Two AAA cells stand side by side in a pocket meter, one of them upside down. This part joins their upper ends in series, from inside the removable battery cap. We need 30,000 a year.

Positions are in mm from the centre of the cap's flat ceiling.
- Cells: axes 6.2 left and right, 2.7 to the rear. One shows its 3.7 mm wide button, the other its flat end.
- Both ends must rest 0.8 below the ceiling, where the springs beneath press each cell up with 3.5 N.
- Two plastic studs, 2.0 across, stand 1.8 left and right and 3.8 to the front. They locate the part and are staked over it to hold it. Their heads, 3.0 across and 0.8 high, reach 1.1 below the ceiling and must clear the cells.
- Room: 22.6 between the screw columns, and from 5.7 in front to 8.2 behind.
- Current: 8 mA.
- The space is sealed, but damp may enter when cells are changed.

Each cell pushes with only 3.5 N and the ceiling backs the plate, so it hardly bends and can be thin. It is stamped from 0.3 mm DC01 steel, cheap at this quantity, and nickel plated so that damp does not rust the contacts.

The blank is 20 × 11 mm with 2 mm corners, which covers both cell axes and both studs and stays inside the room. At 8 mA its resistance does not matter: 0.00014 Ω·mm × 12.4 / (11 × 0.3) is about 0.5 mΩ.

A dimple over each cell axis stands 0.5 mm proud. With the strip's 0.3 mm, that puts the contact at the required 0.8 mm. Its flat is 3 mm across, smaller than the 3.7 mm button, and it touches the flat end of the other cell equally well.

The two holes are 2.2 mm across, 0.1 mm clear of the studs all round. Two studs also stop the plate from turning, so the dimples stay over the cells.

CAD program (CadQuery, mm):

```python
"""Bridge, drawn upside down: z = 0 lies against the ceiling, +Z points down to the cells, and -Y is the front."""

import cadquery as cq

PLAY = 0.1
CELL_X = 6.2
CELL_Y = 2.7
STRIP = 0.3
DIMPLE_D = 3
DIMPLE_H = 0.5
BRIDGE_W, BRIDGE_L, STUD_D, STUD_X, STUD_Y = 20, 11, 2, 1.8, -3.8  # the studs' staked heads lie clear of a cell that leans

dimples = (
    cq.Workplane("XY")
    .pushPoints([(-CELL_X, CELL_Y), (CELL_X, CELL_Y)])
    .eachpoint(cq.Solid.makeCone(DIMPLE_D / 2 + DIMPLE_H, DIMPLE_D / 2, DIMPLE_H))
)

bridge = (
    cq.Workplane("XY")
    .box(BRIDGE_W, BRIDGE_L, STRIP, centered=(True, True, False))
    .edges("|Z")
    .fillet(2)
    .faces(">Z")
    .workplane(origin=(0, 0, STRIP))
    .pushPoints([(-STUD_X, STUD_Y), (STUD_X, STUD_Y)])
    .hole(STUD_D + 2 * PLAY)
    .union(dimples.translate((0, 0, STRIP)))
    .cut(dimples)
)

result = bridge
```
